- Guides a spring-loaded pin that presses on a folded solar panel during launch, and houses its spring.
- It mounts on an arm 12 mm thick with an M12 thread right through. Datum: the arm's upper face.
- The pin's 6.92 mm shank comes out below the arm. Its collar, 18 mm across and 3 mm thick, has its underside at 6.5 mm, and must be able to move 4 mm down, where it stops, and 1.5 mm up.
- The spring stands on the collar: 18 mm outside, 33.5 mm long.
- An M20 x 1 screw plug, 6 mm long, closes the spring in from 43 mm up and must be adjustable.
- The spring pushes the plug with up to 620 N; the pin sees 330 N sideways, up to 10 mm below the arm's underside.
- Vacuum, so no trapped air.
- 4 a year.

The spring's 620 N tries to pull the housing off the arm, so the neck under its shoulder and the 2.5 mm floor above it are the places to check. With a 9.6 mm relief round a 7 mm bore the neck has 34 mm², which gives 18 MPa. The pin's 330 N, 10 mm below the arm once hinges and brackets have given 2.5 mm, presses on the top of the 14.5 mm bore with 330 x 10 / 14.5 = 228 N. That is 5.5 mm above the neck's lower end and bends it with 20 MPa more, so 38 MPa in all. The floor works hardest: taken as a flat ring whose edges are free to turn, from the wall's middle at 10.75 mm radius to the neck's at 4.15 mm, it sees 1.74 x 620 / 2.5² = 173 MPa. Aluminium 7075-T6 yields at about 500 MPa, so it carries that and keeps the arm light.

All main surfaces share one axis, so I turn it. The M12 nose is 12 mm long and ends flush with the arm's underside. The 7 mm bore runs on for 2.5 mm above the arm, which gives the pin 14.5 mm of guidance, twice its diameter. The floor there is also the collar's stop, 4 mm below its working place.

Above it a 19 mm chamber leaves 0.5 mm round the spring. The body is 24 mm across and 50 mm high. Its M20 x 1 thread is 10 mm deep, so the 6 mm plug can be set. Two 3 mm side holes vent the chamber and take a pin spanner.

The part in FreeCAD (millimetres):

```python
"""Toe sleeve. Screwed into the arm (LEVER in the names below) up to its shoulder, which is z = 0."""

import FreeCAD as App
import Part
from FreeCAD import Vector

TOE_THREAD = 12
TOE_SPRING = dict(wire=3.5, outer=18, active_coils=6, free_length=41.6, fitted_length=33.5)  # once hinges and brackets have given 2.5: 400 N, and 620 N at most on a panel 130 K warmer than the body
TOE_FLOAT, TOE_FLOOR, TOE_COLLAR, TOE_BORE, TOE_PLUG, TOE_SLEEVE_D = (-4, 1.5), 2.5, 3, 7, (20, 6), 24  # TOE_FLOAT is the pin's travel, down and up
PIVOT_Z = 18
LEVER_THICK = 12
Z_LEVER_TOP = PIVOT_Z + LEVER_THICK / 2
Z_TOE_SPRING = Z_LEVER_TOP + TOE_FLOOR - TOE_FLOAT[0] + TOE_COLLAR
Z_TOE_PLUG = Z_TOE_SPRING + TOE_SPRING["fitted_length"]


def turned(profile):
    """A half section of (radius, z) points, revolved about z."""
    points = [Vector(x, 0, z) for x, z in profile]
    section = Part.Face(Part.makePolygon(points + points[:1]))
    return section.revolve(Vector(0, 0, 0), Vector(0, 0, 1), 360)


(plug, length), nose, r = TOE_PLUG, TOE_THREAD / 2, TOE_SLEEVE_D / 2
bore, room, top = TOE_BORE / 2, (plug - 1) / 2, Z_TOE_PLUG + length + 1 - Z_LEVER_TOP
part = turned([
    (bore, -LEVER_THICK), (nose - 1, -LEVER_THICK), (nose, 1 - LEVER_THICK), (nose, -3),
    (nose - 1.2, -3), (nose - 1.2, 0), (r, 0), (r, top),
    (plug / 2, top), (plug / 2, top - length - 4),  # M20 x 1
    (room, top - length - 4), (room, TOE_FLOOR), (bore, TOE_FLOOR),
])
for s in (-1, 1):
    part = part.cut(Part.makeCylinder(3 / 2, r - room + 0.5, Vector(s * r, 0, 12), Vector(-s, 0, 0)))

result = part
Part.show(result)
```
